- Thumb-pressed catch in the round cap of a sample cartridge. It locks a sliding rod at any of its grooves and keeps the cartridge from turning out.
- Datum: the rod's axis, z up from the cap's underside.
- Rod: 10 mm, with grooves 7.5 mm in diameter and 2.6 wide; the working groove is centred at z = 22.75. Solvent pressure pushes the rod up with 1,160 N.
- A slot through the cap, 19.6 wide, from z = 21.7 up to a fixed lid at z = 24.
- Cartridge ear when locked: 14 wide, centred on +x, z = 4.5 to 8, out to a radius of 20. A pocket down to it spans x = 11 to 22. A round recess, 31 mm in diameter, takes the cartridge's rim up to z = 10.
- Thumb side is -x, where the cap's radius is 27. Above z = 19.5 the cap is cut back there to x = -24.5, to clear the strip's bend. A 4.8 mm spring at z = 15 pushes outward with 4 N at rest, 8 N pressed.
- One per machine, 1,000 a year.

One push has to free both rod and ear, so a single strip does both jobs. It is 2 mm stainless 304, laser-cut and then formed with 2 mm inside radii.

The flat middle has a keyhole. At rest its 7.7 mm slot sits in the rod's groove on three sides. Pressed 5 mm, its 10.6 mm eye centres on the rod and lets it slide. About 20 mm² of the rod's shoulder bears on the latch: 1,160 / 20 = 58 MPa. The lid backs the strip right up to the rod, so it is squeezed and sheared rather than bent.

The thumb end turns down 16 mm to cover the spring, and meets the cap's side after 5 mm. The other end turns down 18.75 mm into the ear's groove. It is forked, 14.4 mm between the tines, and straddles the 14 mm ear. Pressed, the tines move outside the ear's 20 mm radius, and the cartridge can turn.

The part in CadQuery (millimetres):

```python
"""Latch."""

import cadquery as cq

CAP_D = 54
CAP_H = 24
CAP_RECESS, EAR_GROOVE, EAR_W = (31, 10), (40, 4.5, 8), 14
NOTCH_D = 7.5
LATCH_T = 2
LATCH_W = 19
LATCH_EYE = 10.6
LATCH_LEG = 16
LATCH_PUSH = 5
LATCH_TOP = CAP_H - 0.25

LATCH_PAD = -CAP_D / 2 - LATCH_PUSH - LATCH_T

x0, x1 = LATCH_PAD + 2 * LATCH_T, LATCH_LEG - 2 * LATCH_T
bend_z = LATCH_TOP - 2 * LATCH_T
pad_z = LATCH_TOP - 16
leg_z = EAR_GROOVE[1] + 0.5

# Bent strip, drawn from the side
part = (
    cq.Workplane("XZ")
    .moveTo(LATCH_PAD, pad_z)
    .lineTo(LATCH_PAD, bend_z)
    .tangentArcPoint((x0, LATCH_TOP), relative=False)
    .lineTo(x1, LATCH_TOP)
    .tangentArcPoint((LATCH_LEG, bend_z), relative=False)
    .lineTo(LATCH_LEG, leg_z)
    .lineTo(LATCH_LEG - LATCH_T, leg_z)
    .lineTo(LATCH_LEG - LATCH_T, bend_z)
    .tangentArcPoint((x1, LATCH_TOP - LATCH_T), relative=False)
    .lineTo(x0, LATCH_TOP - LATCH_T)
    .tangentArcPoint((LATCH_PAD + LATCH_T, bend_z), relative=False)
    .lineTo(LATCH_PAD + LATCH_T, pad_z)
    .close()
    .extrude(LATCH_W / 2, both=True)
)

# Notch in the leg
notch = cq.Workplane("XY", origin=(x1, 0, 0)).box(
    LATCH_LEG - x1, EAR_W + 0.4, CAP_RECESS[1] + 0.2, centered=(False, True, False)
)

# Keyhole: the eye and its slot
slot_run = LATCH_PUSH - 0.2
slot_h = NOTCH_D + 0.2
eye = (
    cq.Workplane("XY", origin=(-LATCH_PUSH, 0, LATCH_TOP))
    .circle(LATCH_EYE / 2)
    .extrude(-LATCH_T)
)
slot = (
    cq.Workplane("XY", origin=(-LATCH_PUSH / 2, 0, LATCH_TOP))
    .slot2D(slot_run + slot_h, slot_h)
    .extrude(-LATCH_T)
)

result = part.cut(notch).cut(eye.union(slot))
```
